Inside a drone's tailplane something must hold two 1.2 mm plastic skins to shape and bed the pieces between them. The span is 1,170 mm; the symmetrical section, 12% thick, has a chord of 370 mm in the middle and 245 mm at the ends. It is set 3° nose-down about the elevator's hinge line, 272 mm aft of the middle's leading edge. From that same datum:
- a level, 20 mm square spar, 1,080 mm long, its axis at 197 aft and 4 mm below the hinge line;
- behind it an ash block, 120 mm wide, for the fin's post;
- an 18 mm hinge strip with its rear face 15 mm ahead of the hinge line;
- a servo frame, 110 × 109 mm, centred 81 to port and 121 aft, whose lead comes up from below at 102 aft in the middle.

Full tail lift is about 380 N. Three a year.

Spread over 0.36 m², 380 N is only about 1 kPa, so the filler can be light. I rout it from one block of cured foam, on both sides, 1.35 mm inside the outer shape: skin plus glue line.

The section is cut at its 3° in the block, while the spar's slot is cut level, so the tools work square to the block. The slot is let in from below and leaves foam over the spar, about 3 mm at its thin outer ends. The upper skin therefore lies on unbroken foam along most of the spar.

The rear edge stops 33 mm ahead of the hinge line, where the hinge strip begins. A pocket 121 mm wide, open to the rear, takes the ash block, and the servo's bay goes right through. A groove in the underside leads the cable from the middle into that bay. Inside corners are 10.5 mm in the bay and the pocket, for a long, stout cutter, and 9 mm in the spar's slot.

The model, in CadQuery:

```python
"""Tailplane core. x to port, y aft, z up, from the middle's leading edge as it lies before the 3 degree tilt, which lowers that edge by 14."""

import math
import cadquery as cq

BOND = 0.15  # glue line
CORE_R = 10.5  # inside corners of routed foam
SKIN = 1.2
EDGE = 1  # half the thickness of a trailing edge
TAIL_Y = 2478
TAIL_Z = 738
TAIL_HALF = 585
TAIL_INCIDENCE = -3  # about the elevator's hinge; it trims the full payload in the nose and the high thrust line
TAIL = ((-TAIL_HALF, 92, 245, 0.12), (0, 0, 370, 0.12), (TAIL_HALF, 92, 245, 0.12))
ELEVATOR_ROOT = (38, 272)
ELEVATOR_SLOT = 74
COVE = 15
STRIP = 18
SERVO_T = 26
LINK = 135
COVER = 110
COVER_MID = (-31, -17)
COVER_T = 2
SERVO_FRAME = 9
SMALL_SPAR = (20, 20)
TAIL_SPAR_Y, TAIL_SPAR_Z, TAIL_SPAR_HALF = 2675, 734, 540
TAIL_BLOCK_LENGTH = 120
RISER_Y = 2580
GROOVE = 22
TAIL_GROOVE = 36
CUT = 200


def station(x):
    """Leading edge, chord, thickness and the leading edge's sweep at x along the span."""
    k = 1 if x < TAIL[1][0] else 2
    (x0, e0, c0, t0), (x1, e1, c1, t1) = TAIL[k - 1:k + 1]
    f = (x - x0) / (x1 - x0)
    return e0 + (e1 - e0) * f, c0 + (c1 - c0) * f, c0 * t0 + (c1 * t1 - c0 * t0) * f, (e1 - e0) / (x1 - x0)


def half_thickness(u):
    """NACA four-digit thickness, at the square root u of the share of the chord."""
    return 5 * (0.2969 * u - 0.126 * u ** 2 - 0.3516 * u ** 4 + 0.2843 * u ** 6 - 0.1036 * u ** 8)


def foil(x, u, inset=0.0):
    """A point of the section at x: u runs from -1 at the lower trailing edge over 0 at the nose to 1 at the upper one."""
    edge, chord, thick, sweep = station(x)

    def outer(u):
        s = u * u
        return edge + s * chord, (thick * half_thickness(abs(u)) + EDGE * s) * math.copysign(1, u)

    (y, z), (ya, za), (yb, zb) = outer(u), outer(u - 1e-5), outer(u + 1e-5)
    step = math.hypot(yb - ya, zb - za)
    ny, nz = (za - zb) / step, (yb - ya) / step
    depth = inset * math.hypot(1, ny * sweep)
    return cq.Vector(x, y - depth * ny, z - depth * nz)


def surface_z(x, y, side):
    edge, chord, *_ = station(x)
    return foil(x, side * math.sqrt((y - edge) / chord)).z


def core_section(x, inset=SKIN + BOND, end=0.96, count=56):
    points = [foil(x, -end + 2 * end * k / count, inset) for k in range(count + 1)]
    curve = cq.Edge.makeSpline(points, parameters=list(range(count + 1)))
    return cq.Wire.assembleEdges([curve, cq.Edge.makeLine(curve.endPoint(), curve.startPoint())])


def tilted(degrees):
    return cq.Location((0, 0, 0), (1, 0, 0), degrees)


def servo_place():
    """The servo lies one link ahead of the horn, tilted so that its cover is flush with the skin."""
    root_x, hinge_y = ELEVATOR_ROOT
    x = root_x + ELEVATOR_SLOT + COVER_MID[0]
    front = COVER_MID[1] - COVER / 2 + 12 - LINK
    back = COVER_MID[1] + COVER / 2 - 12 - LINK
    front_z, back_z = (surface_z(x, hinge_y + y, -1) for y in (front, back))
    tilt = math.atan2(back_z - front_z, back - front)
    rise = front_z + (-LINK - front) * math.tan(tilt) + SERVO_T / 2 + COVER_T
    hinge = cq.Location((root_x, hinge_y, 0)) * tilted(-TAIL_INCIDENCE)
    return hinge * cq.Location((ELEVATOR_SLOT, -math.sqrt(LINK ** 2 - rise ** 2), rise)) * tilted(math.degrees(tilt))


def pocket(x, y, length, width, radius, top):
    """A cutter with rounded corners, from the height `top` downwards."""
    return (
        cq.Workplane("XY")
        .box(length, width, CUT, centered=(True, True, False))
        .edges("|Z")
        .fillet(radius)
        .translate((x, y, top - CUT))
    )


def spar_slot(y, start, end, width, floor):
    return pocket((start + end) / 2, y, abs(end - start) + 2 * CORE_R, width + 2 * BOND, min(CORE_R, width / 2 - 1), floor)


hinge_y = ELEVATOR_ROOT[1]
blank = cq.Workplane(obj=cq.Solid.makeLoft([core_section(s[0]) for s in TAIL], True))
blank = blank.rotate((0, hinge_y, 0), (1, hinge_y, 0), -TAIL_INCIDENCE)

# all that lies aft of the elevator's cove and strip
rear_y = hinge_y - (COVE + STRIP + BOND)
rear = (
    cq.Workplane("XY")
    .box(2 * (TAIL_HALF + 30), 900 - rear_y, CUT, centered=(True, False, True))
    .translate((0, rear_y, 0))
)

# where the servo's cover lies in the plan
bay = servo_place() * cq.Location((*COVER_MID, -(SERVO_T - SERVO_FRAME) / 2))
bay_x, bay_y, _ = bay.toTuple()[0]

spar_y = TAIL_SPAR_Y - TAIL_Y
riser_y = RISER_Y - TAIL_Y - (TAIL_GROOVE - GROOVE) / 2

result = (
    blank
    .cut(rear)
    .cut(pocket(bay_x, bay_y, COVER + 2 * BOND, COVER + 1, CORE_R, CUT / 2))
    .cut(pocket(0, spar_y + 50, TAIL_BLOCK_LENGTH + 1, 100, CORE_R, CUT / 2))
    # slots, all let in from below
    .cut(spar_slot(spar_y, -TAIL_SPAR_HALF, TAIL_SPAR_HALF, SMALL_SPAR[0], TAIL_SPAR_Z - TAIL_Z + SMALL_SPAR[1] / 2 + BOND))
    .cut(spar_slot(riser_y, -2, 40, TAIL_GROOVE, -2))
)
```
